We need the folding blade for rotors that turn anticlockwise seen from above. Two of them make a 762 mm propeller with 11 inches of pitch. Each lifts 32 N at 2,700 rpm for most of its life and 70 N at 4,000 rpm in bursts.

Datum is the pivot, a vertical 10 mm steel bush 35 mm from the rotor axis. The root sits between two 24 mm washers whose faces are 9 mm apart. A wave spring presses the upper one down with 80 N, so the gap follows the root's thickness. The hub's solid block ends 16 mm inboard of the pivot, and the blade must swing 95° each way past it. The hub is 28 mm wide at the pivot.

Expect sun, rain and pesticide, and occasional contact with rice stalks. Blades are replaced in the field, so any two must match closely. Volume is 600 a year.

A twisted aerofoil needed 600 times a year, each like the last, suits a mould. PA6-GF30 is stiff for a moulding and tough enough for stalks.

The chord peaks at 65 mm and tapers to 23 mm at the tip. At 250 mm from the pivot the angle is 9°: 2π × 285 mm × tan 9° = 284 mm, or 11 inches.

Spin pulls on the eye with an estimated 2.2 kN at 4,000 rpm. The oval shank, about 118 mm² in section, sees 19 MPa from that, plus bending. The tip rises 17 mm, so the pull counters part of the lift's bending. A spin test must confirm this. If the shank met the root's end face square, the sharp inside corner could more than double the stress there. So a foot 26 mm wide leads from the root into the shank, above and below, through a 2.5 mm radius and a 15° slope. It stays within the root's thickness and the shank's outline, so the blade swings past the hub as freely as without it. Two milder notches are left for the spin test to prove: the 15° bend where the slope meets the shank, and the last millimetre at each edge, where the shank is thin and the corner stays square.

The 28 mm root is 9 mm thick with a 10.2 mm eye. It is cored from both faces to a 4 mm web with ribs of 3 to 3.5 mm, so it cools evenly, and its sides have 2° of draft. Glass-filled nylon shrinks onto the mould's cores, and parallel ones would hold the blade fast. So the pockets' walls have 1° and the eye 0.5°, opening toward each face. The eye measures 10.2 mm in the middle and 10.28 mm at the faces.

The model, in CadQuery:

```python
"""Blade CCW."""

import math
import cadquery as cq

PROP_D = 762
PIVOT_AT = 35
ROOT_D = 28
ROOT_T = 9
ROOT_L = 21
ROOT_WEB = 4
ROOT_RIB = 3.5
BLADE_LAND = 0.7
BLADE = [(8, 13.5, 27, 0, 5, 0), (26, 14, 29, 2, 4.8, 0), (52, 18, 47, 14, 4.6, 0.5), (82, 22, 64, 15, 4.5, 1), (130, 23, 65, 13, 4.3, 2.5), (190, 22, 60, 11, 3.8, 5),
         (250, 19, 51, 9, 3.1, 9), (300, 15, 41, 8, 2.5, 13), (328, 11, 32, 7, 2.1, 15), (PROP_D / 2 - PIVOT_AT, 7, 23, 7, 1.8, 17)]
CAMBER, AEROFOIL = 0.045, ((0, 0), (0.06, 0.5), (0.16, 0.85), (0.33, 1), (0.5, 0.9), (0.75, 0.53), (1, 0))  # shares of chord and thickness
SHANK_L, SHANK = 2 * ROOT_L, ((0, 0), (0.05, 0.55), (0.2, 0.95), (0.5, 1), (0.8, 0.95), (0.95, 0.55), (1, 0))  # an oval as wide as the root, centred on the blade's pull
ROOT_HOLE = 10.2
POCKET_DRAFT, EYE_DRAFT = 1, 0.5
# The foot leads from the root into the shank: upper half of its side view, inside radius and width
FOOT, FOOT_R, FOOT_W = [(19, 4.2), (20.7, 4.2), (21.4, 2.9), (32, 0)], 2.5, 26


def heading(bearing):
    a = math.radians(bearing)
    return cq.Vector(math.cos(a), math.sin(a))


def blade_section(station):
    return AEROFOIL if station[0] > SHANK_L else SHANK


def mean_line(station):
    """From the leading to the trailing edge of an anticlockwise blade's section, as (y, z)."""
    span, lead, chord, angle, _, rise = station
    arch = 4 * CAMBER * chord * (span > SHANK_L)
    return [cq.Vector(0, rise + arch * along * (1 - along)) + heading(angle) * (lead - along * chord) for along, _ in blade_section(station)]


def blade_wire(station):
    line = mean_line(station)
    upper, lower = [
        [point + cq.Vector(0, side * (BLADE_LAND + full * (station[4] - BLADE_LAND))) for point, (_, full) in zip(line, blade_section(station))]
        for side in (0.5, -0.5)
    ]
    return (
        cq.Workplane("YZ", origin=(station[0], 0, 0))
        .spline(upper)
        .lineTo(lower[-1].x, lower[-1].y)
        .spline(lower[-2::-1], includeCurrent=True)
        .close()
        .val()
    )


def pocket_wire(side, height):
    opened = height * math.tan(math.radians(POCKET_DRAFT))
    wall = ROOT_D / 2 - ROOT_RIB + opened
    end = ROOT_L - ROOT_RIB + opened
    boss = ROOT_HOLE / 2 + ROOT_RIB - opened
    rib = (ROOT_RIB - 0.5) / 2 - opened
    rib_start = math.sqrt(boss**2 - rib**2)
    return (
        cq.Workplane("XY", origin=(0, 0, side * (ROOT_WEB / 2 + height)))
        .moveTo(rib_start, -rib)
        .threePointArc((-boss, 0), (rib_start, rib))
        .lineTo(end, rib)
        .lineTo(end, wall)
        .lineTo(0, wall)
        .threePointArc((-wall, 0), (0, -wall))
        .lineTo(end, -wall)
        .lineTo(end, -rib)
        .close()
        .val()
    )


def make_blade_ccw():
    foot = (
        cq.Workplane("XZ", origin=(0, ROOT_D, 0))
        .polyline([(x, -z) for x, z in FOOT] + FOOT[-2::-1])
        .close()
        .extrude(2 * ROOT_D)
        .edges("|Y")
        .edges(">>X[-2]")
        .fillet(FOOT_R)
    )
    foot_length = FOOT[-1][0] + 1
    part = (
        cq.Workplane("XY")
        .center(foot_length / 2, 0)
        .rect(foot_length, FOOT_W)
        .extrude(ROOT_T / 2, taper=2)
        .mirror("XY", union=True)
        .intersect(foot)
    )
    blade = cq.Solid.makeLoft([blade_wire(station) for station in BLADE])
    root = (
        cq.Workplane("XY")
        .moveTo(0, ROOT_D / 2)
        .threePointArc((-ROOT_D / 2, 0), (0, -ROOT_D / 2))
        .lineTo(ROOT_L, -ROOT_D / 2)
        .lineTo(ROOT_L, ROOT_D / 2)
        .close()
        .extrude(ROOT_T / 2, taper=2)
        .mirror("XY", union=True)
    )
    part = part.union(cq.Workplane(obj=blade)).union(root)
    for side in (-1, 1):  # the root is cored from both faces, partly under the washers; eye and pockets open toward each face
        eye = cq.Solid.makeCone(
            ROOT_HOLE / 2,
            ROOT_HOLE / 2 + ROOT_T * math.tan(math.radians(EYE_DRAFT)),
            ROOT_T,
            cq.Vector(0, 0, 0),
            cq.Vector(0, 0, side),
        )
        pocket = cq.Solid.makeLoft([pocket_wire(side, height) for height in (0, ROOT_T)], True)  # above the web
        part = part.cut(cq.Workplane(obj=eye)).cut(cq.Workplane(obj=pocket))
    return part


result = make_blade_ccw()
```
